The crankshaft of a small walking toy is driven by a worm on the motor. This is the wheel that the worm turns.

- Ratio 50:1.
- Worm: PA6, single start, right hand, 6 mm outer diameter, 1.571 mm lead, 20 degree pressure angle, its groove 0.1 mm wider at the pitch line than half the lead. Its axis crosses the shaft's at right angles, 15 mm away.
- Shaft: 2.5 mm, with a 2.8 mm seat 5.5 mm long that ends at a 4 mm flange. The flange's face is 1.5 mm from the worm's axis, measured along the shaft.
- A straight knurl on the seat, 1.5 mm long and centred on the worm's axis, is 0.1 mm larger across than the seat.
- Torque 13 mN m working, 51 mN m when the legs are held.
- The shaft's bearings let the centre distance grow by 0.1 mm.
- A fixed edge lies 13.7 mm from the shaft's axis.
- Fitted by pupils with a vice; waxed once. 20,000 a year.

A lead of 1.571 mm means module 0.5, so 50 teeth give a 25 mm pitch diameter and 26 mm over the tips, 0.7 mm inside the fixed edge. I mould it in acetal, which slides well and makes teeth this fine in one shot.

The face is 3 mm wide. At the pitch line the worm is only 3.3 mm across, so a much wider face would add little contact. Held legs put 51 / 12.5 = 4.1 N on a tooth. Even if only 1 mm of the width carries it, bending is about 20 MPa, which acetal stands. Teeth are thinned by 0.05 mm for running clearance. With the worm's 0.1 mm that makes 0.15 mm, of which a straight tooth takes about 0.07 mm, as the worm's thread slopes by 5.7 degrees.

A hub 5.5 mm across and 2.5 mm long extends the bore to the full seat, and a 1.5 mm blend joins it to the face. The bore is 2.72 mm: it passes freely over the 2.5 mm shaft, then grips the seat by 0.08 mm and its knurl by 0.18 mm, and stops at the flange.

The model, in CadQuery:

```python
"""Gear. Involute spur gear; a tooth points along +x.

The teeth span z = 0 to 3 and the hub points to -z. The worm's axis lies at z = 1.5, and the face at z = 3 stops on the shaft's flange.
"""

import math
import cadquery as cq

TIGHT = 0.08
LEAD_IN = 0.3
DRAFT = 1
MODULE, TEETH, PRESSURE_ANGLE = 0.5, 50, 20
GEAR_FACE, GEAR_HUB_D, GEAR_HUB_L, GEAR_BLEND = 3, 5.5, 2.5, 1.5
GEAR_SEAT_D = 2.8
GEAR_BACKLASH = 0.05
ROOT_FILLET = 0.15


def circles(part, d):
    return part.edges("%CIRCLE").filter(lambda edge: abs(edge.radius() - d / 2) < 1e-6)


pitch_r = MODULE * TEETH / 2
root_r, tip_r, base_r = pitch_r - 1.25 * MODULE, pitch_r + MODULE, pitch_r * math.cos(math.radians(PRESSURE_ANGLE))


def polar(r, angle):
    return r * math.cos(angle), r * math.sin(angle)


def flank(r, way, turn):
    involute = lambda radius: math.tan(math.acos(base_r / radius)) - math.acos(base_r / radius)
    half = (math.pi * MODULE / 2 - GEAR_BACKLASH) / (2 * pitch_r) + involute(pitch_r) - involute(r)
    return polar(r, turn + way * half)


pitch_angle = 2 * math.pi / TEETH
outline = cq.Workplane("XY").moveTo(*flank(root_r, -1, 0))
for k in range(TEETH):
    turn = k * pitch_angle
    outline = (
        outline
        .threePointArc(flank(pitch_r, -1, turn), flank(tip_r, -1, turn))
        .threePointArc(polar(tip_r, turn), flank(tip_r, 1, turn))
        .threePointArc(flank(pitch_r, 1, turn), flank(root_r, 1, turn))
        .threePointArc(polar(root_r, turn + pitch_angle / 2), flank(root_r, -1, turn + pitch_angle))
    )
teeth = cq.Face.makeFromWires(outline.close().val())
teeth = teeth.fillet2D(ROOT_FILLET, [corner for corner in teeth.Vertices() if corner.Center().Length < pitch_r])

gear = cq.Workplane(obj=cq.Solid.extrudeLinear(teeth, cq.Vector(0, 0, GEAR_FACE)))
hub = cq.Workplane("YX").circle(GEAR_HUB_D / 2).extrude(GEAR_HUB_L, taper=DRAFT)
gear = gear.union(hub)
gear = circles(gear, GEAR_HUB_D).fillet(GEAR_BLEND)
gear = gear.faces(">Z").workplane(origin=(0, 0, 0)).hole(GEAR_SEAT_D - TIGHT)
gear = circles(gear, GEAR_SEAT_D - TIGHT).chamfer(LEAD_IN)

result = gear
```
